- Covers the front of a toy whale's right propeller drive; water must get in and fingers must not.
- Datum: whale's nose x = 0, keel z = 0, right side +y, mm.
- Motor housing inside: 9.5 mm round at its front end, x = 107, growing to 9.8 mm at x = 122, then on into the duct; axis y = 34, z = 22. Steady it from below.
- Propeller duct behind: starts at x = 122, 19 mm across, same axis; the propeller is 11 mm.
- Fastening point: one 2 x 8 screw from below at (114, 42.2), head 3.8 mm, clamping against a face at z = 21.4. A 2 mm peg comes down at (119, 42.2) to z = 19.
- Fin above: underside at mid-chord z = 31.5 at y = 32, 27.8 at y = 43, 22.7 at y = 49. It curves up by about 2 mm to the front edge, which lies at x = 95.8, 101 and 106.5 there.
- Hull flank inboard, flooded and open toward the housing.
- 200,000 a year.

This is a thin fairing: ABS with a 1.3 mm wall, shaped as a scoop that grows from a narrow nose at x = 98 and stops at x = 121.8, just 0.2 mm short of the duct. Its upper edge follows the fin's underside, about 0.4 mm below it at the rear and a little over 1 mm at the nose, where the fin curves up to its front edge. Its inner side is trimmed 0.2 mm clear of the hull.

Water enters through three slots of 2.4 x 9 mm in the underside, too narrow for a finger. Together they give about 62 mm², less than the propeller's 95 mm² disc, so the drive also draws from the flooded hull. Whether that is enough needs a tank test.

One screw alone would let the cowl turn, so a second boss takes the peg in a 2.15 mm hole. The screw's head lies in a 4.3 mm well under a 1.4 mm flange. A rib at x = 109.5 is hollowed to a radius of 4.9 mm. The housing's is about 4.8 mm there, so the rib steadies it with about 0.1 mm of play. Slots, well and rib all draw vertically, so a two-plate mould does.

The part in CadQuery (millimetres):

```python
"""Right cowl."""

import math
import cadquery as cq

THIN = 1.3  # the cowl's wall
DRAFT = 1.0
HULL = (  # x, half width, keel, seam, crown, fullness above and below the seam, height of the blowhole's hump
    (0, 0.3, 43.4, 44, 44.4, 2, 2, 0),
    (3, 8, 36, 44.3, 47.5, 2, 2, 0),
    (10, 14, 27.5, 45, 50.5, 2, 2, 0),
    (20, 19, 20, 45.7, 53, 2, 2, 0),
    (36, 23.5, 11.5, 46, 56.5, 2.1, 1.95, 0),
    (50, 26, 6.5, 45.7, 59, 2.1, 1.9, 0),
    (57, 27.5, 4.5, 44.5, 60, 2.15, 1.9, 0.6),
    (66, 29.5, 2.5, 41.5, 61.5, 2.2, 1.9, 2.8),
    (76, 31.3, 1, 38, 62.7, 2.3, 1.9, 2.1),
    (88, 32.3, 0, 35, 63.7, 2.4, 1.9, 0.8),
    (100, 32, 0, 33, 64, 2.6, 1.9, 0),
    (122, 29, 1, 33, 63.5, 2.85, 1.9, 0),
    (138, 25.8, 3.7, 30.5, 62.5, 2.85, 1.95, 0),
    (150, 24.2, 6.5, 28, 61.5, 2.55, 2, 0),
    (175, 21.2, 12.3, 28, 59.7, 2.3, 2, 0),
    (205, 17.5, 19, 28, 57.5, 2.3, 2, 0),  # runs on past the rear edge
)
HUMP_WIDTH = 8
FIN = (  # y, leading edge, trailing edge, height of the chord, thickness
    (24, 93, 123, 34, 4.4),
    (32, 95.8, 123, 33.7, 4.4),
    (37, 98.3, 124.5, 32.7, 4.4),
    (43, 101, 129, 30, 4.4),
    (49, 106.5, 136, 24.8, 4.2),
    (53, 113.5, 142, 21.3, 3.6),
    (56.5, 123, 146.5, 19.2, 2.8),
    (59, 134, 149, 18.2, 2),
    (60, 143, 147.5, 18, 1.4),
)
CLEAR_D = 2.3
WELL_D = 4.3
FLANGE = 1.4
POD_X, POD_Y, POD_Z = 127, 34, 22  # the middle of the motor's face
NACELLE_R = 4.9
NACELLE_L = 20
DUCT_FROM = -5
STRUT_T = 1.2
WING_SCREW_R = 8.2
WING_SCREW_AHEAD = 13
PEG_D = 2
PEG_AHEAD = 8
PEG_L = 3.6
PEG_PLAY = 0.15
SADDLE_X, SADDLE_T, SADDLE_W = 109.5, 1.2, 6.4
COWL = (  # x, middle, half width, keel
    (98, 29, 3.5, 27),
    (100.5, 30, 6.6, 20.6),
    (104.3, 32, 9.8, 15.4),
    (110, 34.2, 12.7, 12.5),
    (116, 34.6, 13.2, 11.5),
    (130, 34.6, 13.2, 11.3),
)
COWL_RIM_Z, COWL_FULLNESS, COWL_DROP = 32, 2.7, 2.5
COWL_SLOT_X, COWL_SLOT = (106.5, 112.5, 117.5), (2.4, 28.5, 37.5)  # width, from, to


def blend(rows, x, warp=float):
    """The row at x, on curves through the given rows that never overshoot them."""
    knots = [warp(r[0]) for r in rows]
    k = min(max(sum(r[0] <= x for r in rows) - 1, 0), len(rows) - 2)
    rates = [[(v - u) / (q - p) for u, v in zip(a[1:], b[1:])] for a, b, p, q in zip(rows, rows[1:], knots, knots[1:])]
    slopes = [[2 * p * q / (p + q) if p * q > 0 else 0 for p, q in zip(rates[max(i - 1, 0)], rates[min(i, len(rates) - 1)])] for i in (k, k + 1)]
    h = knots[k + 1] - knots[k]
    t = (warp(x) - knots[k]) / h
    return [(1 + 2 * t) * (1 - t) ** 2 * a + t * (1 - t) ** 2 * h * p + t * t * (3 - 2 * t) * b + t * t * (t - 1) * h * q
            for a, b, p, q in zip(rows[k][1:], rows[k + 1][1:], *slopes)]


def steps(a, b, count):
    return [a + (b - a) * k / (count - 1) for k in range(count)]


def rise(run, degrees=DRAFT):
    return run * math.tan(math.radians(degrees))


def arch_points(half, high, fullness, shares, lean=0.0, hump=0.0):
    """Points (y, z) at these shares of the way over an arch from +half to -half, and the arch's length. Fullness 2 is an ellipse."""
    fine = []
    for t in steps(0, math.pi, 301):
        up = abs(math.sin(t)) ** (2 / fullness)
        y = (half - lean * up) * math.copysign(abs(math.cos(t)) ** (2 / fullness), math.cos(t))
        fine.append((y, high * up + hump * up * math.exp(-((y / HUMP_WIDTH) ** 2))))
    run = [0]
    for a, b in zip(fine, fine[1:]):
        run.append(run[-1] + math.dist(a, b))
    points = []
    for share in shares:
        s = share * run[-1]
        i = min(sum(r <= s for r in run), len(run) - 1)
        t = (s - run[i - 1]) / (run[i] - run[i - 1])
        points.append([a + (b - a) * t for a, b in zip(fine[i - 1], fine[i])])
    return points, run[-1]


def arch(x, y, z, half, high, fullness, draft=0.0, hump=0.0, spans=12):
    """Half a section across x, that stands on (y, z) and leans in by its draft."""
    lean = min(rise(abs(high), draft), half / 2)
    points, length = arch_points(half, high, fullness, steps(0, 1, spans + 1), lean, hump)
    ways = [cq.Vector(0, -lean, way * high).normalized() * (length / spans) for way in (1, -1)]
    return cq.Edge.makeSpline([cq.Vector(x, y + u, z + v) for u, v in points], ways, parameters=list(range(spans + 1)), scale=False)


def closed(edge):
    return cq.Wire.assembleEdges([edge, cq.Edge.makeLine(edge.endPoint(), edge.startPoint())])


def hull_row(x, gap):
    """The hull's row at x, grown by a gap."""
    _, _, seam, _, *rest = blend(HULL, x, math.sqrt)
    near = [(blend(HULL, max(x - gap * math.sin(t), 0), math.sqrt), gap * math.cos(t)) for t in steps(-1.5, 1.5, 21)]
    half, keel, crown = max(r[0] + g for r, g in near), min(r[1] - g for r, g in near), max(r[3] + g for r, g in near)
    return half, keel, seam, crown, *rest


def hull(gap):
    """The whole solid hull, grown by a gap."""
    sections = []
    for u in steps(math.sqrt(0.02), math.sqrt(HULL[-1][0] - 3 - gap), 43):
        x = u * u
        half, keel, seam, crown, above, below, hump = hull_row(x, gap)
        upper = arch(x, 0, seam, half, crown - seam, above, 2 * DRAFT, hump, 24)
        lower = arch(x, 0, seam, half, keel - seam, below, 2 * DRAFT)
        sections.append(cq.Wire.assembleEdges([upper, lower]))
    return cq.Solid.makeLoft(sections)


def blade_row(rows, y):
    return blend(rows, min(abs(y), rows[-1][0]), lambda v: -math.sqrt(rows[-1][0] + 0.1 - v))


def cowl_body(wall=0.0):
    stations = steps(COWL[0][0] + 1.6 * wall, COWL[-1][0] + wall, 18)
    sections = []
    for x in stations:
        middle, half, keel = blend(COWL, x)
        _, wider, deeper = blend(COWL, x + 0.1)
        half -= wall * math.hypot(1, (wider - half) * 10)
        keel += wall * math.hypot(1, (deeper - keel) * 10)
        sections.append(closed(arch(x, middle, COWL_RIM_Z + wall, half, keel - COWL_RIM_Z - wall, COWL_FULLNESS, 3 * DRAFT)))
    return cq.Solid.makeLoft(sections)


def post(x, y, tip, root, d):
    """A boss or cored hole along z: d across at its tip, wider by the draft at its root."""
    wide = d / 2 + rise(abs(root - tip))
    return cq.Solid.makeCone(d / 2, wide, abs(root - tip), cq.Vector(x, y, tip), cq.Vector(0, 0, root - tip))


WING_X = POD_X - WING_SCREW_AHEAD
WING_Y = POD_Y + WING_SCREW_R
PEG_X = POD_X - PEG_AHEAD
PEG_TIP_Z = POD_Z + STRUT_T / 2 - PEG_L


def nacelle_room():
    """The motor housing's room, as a plain cylinder of its greatest radius. It hollows the rib."""
    return cq.Workplane("YZ", origin=(POD_X - NACELLE_L, POD_Y, POD_Z)).circle(NACELLE_R).extrude(NACELLE_L)


def cowl_limit():
    """All that lies more than the drop under the chords of the fin, and ahead of the duct."""
    ys = steps(20, 52, 12)
    return (
        cq.Workplane("YZ", origin=(POD_X + DUCT_FROM - 0.2, 0, 0))
        .spline([(y, blade_row(FIN, y)[2] - COWL_DROP) for y in ys])
        .lineTo(ys[-1], -20)
        .lineTo(ys[0], -20)
        .close()
        .extrude(-400)
    )


def cowl_slots():
    width, start, end = COWL_SLOT
    return (
        cq.Workplane("XY", origin=(0, (start + end) / 2, 5))
        .pushPoints([(x, 0) for x in COWL_SLOT_X])
        .rect(width, end - start)
        .extrude(POD_Z - 3 - 5)
        .edges("|Z")
        .fillet(1)
    )


def make_right_cowl():
    seat = POD_Z - STRUT_T / 2
    inside = (
        cq.Workplane("XY", origin=(SADDLE_X, POD_Y, 10))
        .rect(SADDLE_T + 0.3, SADDLE_W)
        .extrude(POD_Z - 2 - 10, taper=DRAFT)
        .cut(nacelle_room())
        .union(post(WING_X, WING_Y, seat, 10, WELL_D + 2))
        .union(post(PEG_X, WING_Y, seat - 0.1, 10, PEG_D + 2.3))
        .intersect(cowl_body(THIN / 2))
    )
    screw_hole = cq.Workplane("XY", origin=(WING_X, WING_Y, 5)).circle(CLEAR_D / 2).extrude(POD_Z - 5)
    return (
        cq.Workplane(obj=cowl_body())
        .cut(cowl_body(THIN))
        .union(inside)
        .intersect(cowl_limit())
        .cut(hull(0.2))
        .cut(cowl_slots())
        .cut(post(WING_X, WING_Y, seat - FLANGE, 5, WELL_D))
        .cut(screw_hole)
        .cut(post(PEG_X, WING_Y, PEG_TIP_Z - 0.4, POD_Z, PEG_D + PEG_PLAY))
    )


result = make_right_cowl()
```
